Three water probes and a turning brush need a cage round them, against boats, stones and fish. This part is its side wall; a ring above and a perforated disc below, both stainless, complete it.

Use the probes' common axis, and heights down from the ring's underside. The disc lies 49 mm down. Probes and brush reach out to a radius of 54.5 mm. The ring's screw heads begin at radius 61.5, and a key must get past outside.

Three stainless tongues, under the probes' faces at the left, the right and the front, set the probes' height. Each ends in a tenon 6 mm wide and 1.5 thick, centred 27.25 mm down, which has to be held in your wall.

Water must pass freely, or the readings lag. A boat may knock the cage with 100 N from any side. It stays under water all season; 100 a year.

Only 7 mm separates the probes from the screw heads, so the wall must be thin and true. I roll a 1 mm strip of 304 to an inner radius of 58 mm. That leaves 3.5 mm to the probes and 2.5 to the screw heads. One welded seam closes it, and ring and disc are welded to its edges, which keeps it round under a knock.

All openings are cut by laser while the strip is flat. There are 58 holes of 9 mm in three rows, the middle row staggered, and they open about a fifth of the wall. The two outer rows leave out the hole that would fall on the seam, and the seam faces the rear, where there is no tongue.

Three slots of 6.2 by 1.7 mm take the tenons from inside, between holes of the middle row. They are welded outside, away from the brush. The finished cage is passivated.

The model, in build123d:

```python
"""Guard shell. Rolled, with its welded seam at -y; it is mounted half a turn round, so that the seam looks rearward.
Here z counts up from the lower edge, on the disc; the ring's underside is at z = 49."""

import math
from build123d import *

TUBE = 20
BAR_Z = 165
ANGLE_T = 3
TRAY_Z = BAR_Z + TUBE / 2
DECK_Z = TRAY_Z + ANGLE_T
OVERRUN = 0.5
GUIDE_SEAT = 87
GUIDE_Z = DECK_Z - GUIDE_SEAT
CARRIER_T = 20
CARRIER_Z = GUIDE_Z - OVERRUN - CARRIER_T
PROBE_ANGLES = (180, 270, 0)
TIP_Z = CARRIER_Z - 28
GUARD_R, GUARD_T, GUARD_H, GUARD_PLATE = 58, 1, 49, 1.5
GUARD_HOLE, GUARD_COLUMNS, GUARD_ROWS, GUARD_PITCH = 9, 20, 3, 14
GUARD_Z = CARRIER_Z - GUARD_PLATE - GUARD_H
REST_TENON = 6
REST_PLAY = 0.2
REST_Z = TIP_Z - GUARD_PLATE


def facing(point, way):
    """A place whose z points along way; its x stays level."""
    return Plane(point, x_dir=(1, 0, 0) if way[2] else (-way[1], way[0], 0), z_dir=way).location


def polar(r, angle, z=0):
    return r * math.cos(math.radians(angle)), r * math.sin(math.radians(angle)), z


def radial(r, angle, z):
    """A place on a circle about z that looks outward."""
    return facing(polar(r, angle, z), polar(1, angle))


GUARD_HOLES = [((column + row % 2 / 2) * 360 / GUARD_COLUMNS, GUARD_H / 2 + (row - (GUARD_ROWS - 1) / 2) * GUARD_PITCH)
               for row in range(GUARD_ROWS) for column in range(1 - row % 2, GUARD_COLUMNS)]  # angle from the seam, and height
REST_SLOTS = [((angle - 90) % 360, REST_Z + GUARD_PLATE / 2 - GUARD_Z) for angle in PROBE_ANGLES]

with BuildPart() as part:
    with BuildSketch():
        Circle(GUARD_R + GUARD_T)
        Circle(GUARD_R, mode=Mode.SUBTRACT)
    extrude(amount=GUARD_H)
    with Locations(*[radial(GUARD_R, 270 - angle, z) for angle, z in GUARD_HOLES]):
        Cylinder(GUARD_HOLE / 2, 4, mode=Mode.SUBTRACT)
    with Locations(*[radial(GUARD_R, 270 - angle, z) for angle, z in REST_SLOTS]):
        Box(REST_TENON + REST_PLAY, GUARD_PLATE + REST_PLAY, 4, mode=Mode.SUBTRACT)

result = part.part
```
